This piece is the fixed hub of a robot tool changer: a lock plate turns on it and the tool seats on its top. Heights are from its underside, which rests in a 26 mm recess, 3.2 mm deep, in the robot-side body. The lock plate, 2.8 mm thick with a 26 mm bore, lies on that body and needs 0.11 mm of lift. In a seat in the plate's top, 29.8 mm wide and 0.75 mm deep, a 29.3 x 26.4 mm ring spring pushes the hub upward with about 390 N. The tool must seat at 7.51 mm, inside its own 31.2 mm recess. Four air spigots with M7 x 0.75 threads and 7 mm pilots, 1.5 mm long, pass through at ±6, ±6 mm, with 9.7 mm heads on top. Four M3 screws on 10 mm radius reach 4.5 mm in from below. The tool pulls with up to 388 N. Quantity: 1,000 a year.

The clamp depends on two heights, the flange's underside and the tool seat, so both should come from one chucking. That makes it a turned part, and 7075-T6 keeps it light.

The journal is 25.94 mm in diameter, which gives the plate 0.06 mm of running play. Its height is 3.2 + 2.8 + 0.11 = 6.11 mm, so the flange itself stops the plate's lift. The flange is 30.8 mm wide, covers the spring and clears the tool's recess by 0.2 mm all round. With 1.4 mm of thickness it brings the seat to 7.51 mm. A pull of 388 N shears its root with 388 / (π × 25.94 × 1.4) = 3.4 MPa.

The M3 threads are blind, 5.3 mm deep, so the tool seat stays unbroken above them. The spigot holes are threaded from below and plain for the top 2 mm, where the pilots centre the spigots. A 4 mm hole runs through the middle.

The model, in CadQuery:

```python
"""Centre disc."""

from math import radians, tan
import cadquery as cq

EDGE = 0.3
CENTRE_D = 4  # for a 4 mm centring dowel, ISO 2338
AIR_PITCH = 12
SINK = 0.2
M3, M7 = 3, 7
TAP_DRILL = {M3: 2.5}
HUB_D, HUB_SEAT_DEPTH = 26, 3.2
DISC_SCREW_R = 10
PLATE_T = 2.8
CLAMP_LIFT = 0.08  # of the locked plate off the body: the reserve for tolerances and wear
OVERLOAD_GAP = 0.03  # a load that overcomes the spring brings the plate this much further, against the flange
PLATE_TRAVEL = CLAMP_LIFT + OVERLOAD_GAP
DISC_D, DISC_FLANGE = 30.8, 1.4
JOURNAL_PLAY = 0.06
JOURNAL_H = HUB_SEAT_DEPTH + PLATE_T + PLATE_TRAVEL
DISC_H = JOURNAL_H + DISC_FLANGE
DISC_THREAD_DEPTH, DISC_DRILL_DEPTH = 5.3, 6.1


def tapped_hole(d, thread_depth, drill_depth, point=140):
    """What a blind thread takes out above z = 0, with the drill's point."""
    r, drill_r = d / 2, TAP_DRILL[d] / 2
    tip = drill_r * tan(radians(90 - point / 2))
    return (
        cq.Workplane("XZ")
        .polyline([
            (0, 0),
            (r, 0),
            (r, thread_depth),
            (drill_r, thread_depth),
            (drill_r, drill_depth),
            (0, drill_depth + tip),
        ])
        .close()
        .revolve(360, (0, 0, 0), (0, 1, 0))
    )


disc = (
    cq.Workplane("XY")
    .circle((HUB_D - JOURNAL_PLAY) / 2)
    .extrude(JOURNAL_H)
    .faces(">Z")
    .workplane()
    .circle(DISC_D / 2)
    .extrude(DISC_FLANGE)
)
disc = disc.faces("<Z or >Z").edges().chamfer(EDGE)
disc = disc.faces(">Z").workplane(origin=(0, 0, DISC_H)).cskHole(CENTRE_D, CENTRE_D + 2 * SINK, 90)

# Seats and threads of the spigots, and blind threads in the rear
disc = (
    disc.faces(">Z")
    .workplane(origin=(0, 0, DISC_H))
    .rarray(AIR_PITCH, AIR_PITCH, 2, 2)
    .cskHole(M7, M7 + 2 * EDGE, 90)
)
screw_hole = tapped_hole(M3, DISC_THREAD_DEPTH, DISC_DRILL_DEPTH).val()
disc = disc.cut(
    cq.Workplane("XY")
    .polarArray(DISC_SCREW_R, 0, 360, 4)
    .eachpoint(lambda loc: screw_hole.moved(loc))
)

result = disc
```
